- Base on the concrete for the point where the two lowest braces of one tower face meet. It takes their pull into the foundation.
- Datum: top of the foundation under that point. x runs along the face, y out of the tower.
- A 12 mm steel lug, 120 mm long in x, stands on the part at y = 0. The braces bolt to it 100 mm above the foundation.
- The braces leave along +x and -x, rising at 29°, and take up about 80 mm to each side of y = 0.
- Load: 5 kN along x, either way, at the brace bolt (10 kN of rotor thrust over two faces).
- The tower's other feet use M24 anchor studs.
- Nothing may reach beyond y = 500, the edge of the site's permitted square.
- Wet inland sites, 20 years without repainting.
- 48 a year.

The load tries to tip the lug along the face, so the plate needs width in x and anchors that a socket can reach.

- **Anchors:** two 28 mm holes for M24 studs, 150 mm to either side of the lug in y. Placed in x, their nuts would sit under the braces.
- **Width 160 mm:** the plate tips about an edge 80 mm from the anchors. 5 kN × 100 mm / 80 mm = 6.3 kN, or 3.1 kN per stud.
- **Thickness 15 mm:** beside the lug, 3.1 kN × 144 mm bends a section of 160 × 15² / 6 = 6,000 mm³. That is 75 MPa, which leaves S355 a wide margin for gusts.
- **Length 400 mm:** this leaves 50 mm from each stud's centre to the end.

At 48 a year, laser cutting makes outline and holes in one step without tooling. The lug is welded on first and both are then hot-dip galvanised, so the zinc also covers the weld.

CAD program (CadQuery, mm):

```python
"""Shoe plate."""

import cadquery as cq

CLEAR = {6: 6.6, 8: 9, 10: 11, 12: 13.5, 16: 18, 20: 22, 24: 28}
SHOE_PLATE, SHOE_T, SHOE_PITCH = (160, 400), 15, 300

result = (
    cq.Workplane("XY")
    .box(*SHOE_PLATE, SHOE_T, centered=(True, True, False))
    .edges("|Z")
    .fillet(20)
    .cut(
        cq.Workplane("XY")
        .pushPoints([(0, SHOE_PITCH / 2), (0, -SHOE_PITCH / 2)])
        .circle(CLEAR[24] / 2)
        .extrude(SHOE_T)
    )
)
```
